- Closes the underside of one bay of a steel mechanism box outdoors, against splashing water and animals. Condensation that drips inside must run out.
- Datum: outer face of the left cross rail, and the middle of the box's depth.
- It lies on level rail flanges 63 mm wide along the left, front and rear. Upright rail walls bound it at 6 mm on the left and at 374 mm to the front and to the rear.
- On the right it ends at the next cross rail's outer face, at 985 mm. There is no ledge there.
- Nor is there a ledge in the two left corners: a leg stands in each, and the rail flanges begin 70 mm from its heel. The leg's walls carry on the line of the rail walls.
- Drains take stock snap-in plugs for 8 mm holes.
- It carries only its own weight and a dropped tool.
- 200 a year.

With almost no load, this is a plain sheet: DC01, 2 thick, laser cut and stitch welded to the rails on its three supported sides, then painted with the frame. At 11.5 kg one person can lay it in.

It measures 978 × 747, which leaves 0.5 to the upright walls and to the next rail on every side. That is enough to drop it in, and still close enough to weld. Paint seals the laps on the flanges, but it does not bridge an open slit of 0.5. Along the right edge and round the two left corners no flange lies behind the slit, and splashes would get in. A bead of paintable seam sealer must close it there, laid from above after welding and before painting. The corners have a radius of 2.

Four holes of 8 take the drain plugs. They lie 100 to the front and rear of the middle, near both ends of the bay, so one blocked plug does not leave the floor standing in water. No folded edges are needed, since the rails already form the rim.

The part in OpenSCAD (millimetres):

```openscad
// Right floor.

$fn = 96;

HALF_DEPTH = 380;
ANGLE_WALL = 6;
LEG_X = [-960, -35, 950];  // heels of the legs
SHEET_T = 2;
INNER_Y = HALF_DEPTH - ANGLE_WALL;
FLOOR_PLAY = 0.5;
DRAIN_D = 8;
DRAIN_AT = 100;
CORNER_R = 2;

module drains(length) {
    for (x = [DRAIN_AT, length - DRAIN_AT], y = [-DRAIN_AT, DRAIN_AT])
        translate([x, y]) circle(d = DRAIN_D);
}

// A floor between two cross rails, counted from the heel of the left one, with drain holes.
module floor_sheet(length) {
    start = ANGLE_WALL + FLOOR_PLAY;
    half_y = INNER_Y - FLOOR_PLAY;

    linear_extrude(SHEET_T)
        difference() {
            offset(r = CORNER_R) offset(delta = -CORNER_R)
                translate([start, -half_y])
                    square([length - FLOOR_PLAY - start, 2 * half_y]);
            drains(length);
        }
}

floor_sheet(LEG_X[2] - LEG_X[1]);
```
